Each current pickup of a rail cart hangs from the side of a main beam. This part joins the two.

The beam offers a flat upright face; take its lower edge as zero height. The pickup's axis is vertical, 53 mm out from that face. An insulating plate, 154 mm along the beam, 80 mm across and 15 mm thick, must bear flat at zero height from below. It has two 11 mm holes, 120 mm apart along the beam, for M10 screws put in from underneath.

The pickup's neck and its nut, 53 mm over the corners, stand up through the middle of the plate. They are live at 36 V AC, and the frame is earthed, so leave at least 10 mm of air all round in a dusty shop. The spring pushes up with 130 N at most, and the skid drags with about 30 N, 310 mm below. Make 480 a year.

The forces are small; the air gap and the threads decide the shape. An 80 mm hole leaves 13 mm round the nut's corners, more than the 10 mm asked.

The plate is 106 mm wide, twice the 53 mm offset, so the hole sits in its middle and one long edge meets the beam for welding. At 160 mm long it covers the insulating plate. The screw holes then fall midway in the 40 mm of metal left at each end, with 15 mm on both sides of the thread.

S235 of 12 mm gives an M10 screw eight turns, so no nuts are needed on top, where a spanner would work beside live metal. The outline and the large hole are cut by laser, and the two small holes are drilled and tapped in a jig. Tumbling breaks the edges before the bracket is welded in and painted.

The part in CadQuery (millimetres):

```python
"""Collector bracket."""

import cadquery as cq

GAUGE, RAIL_HEAD = 1435, 51  # 24 kg/m rail
RAIL_Y = (GAUGE + RAIL_HEAD) / 2
MAIN_Y = 796
BRACKET_L, BRACKET_W, BRACKET_T, BRACKET_HOLE = 160, 2 * (MAIN_Y - RAIL_Y), 12, 80
INSULATOR_BOLTS = 120

result = (
    cq.Workplane("XY")
    .rect(BRACKET_L, BRACKET_W)
    .circle(BRACKET_HOLE / 2)
    .pushPoints([(-INSULATOR_BOLTS / 2, 0), (INSULATOR_BOLTS / 2, 0)])
    .circle(10 / 2)
    .extrude(BRACKET_T)
)
```
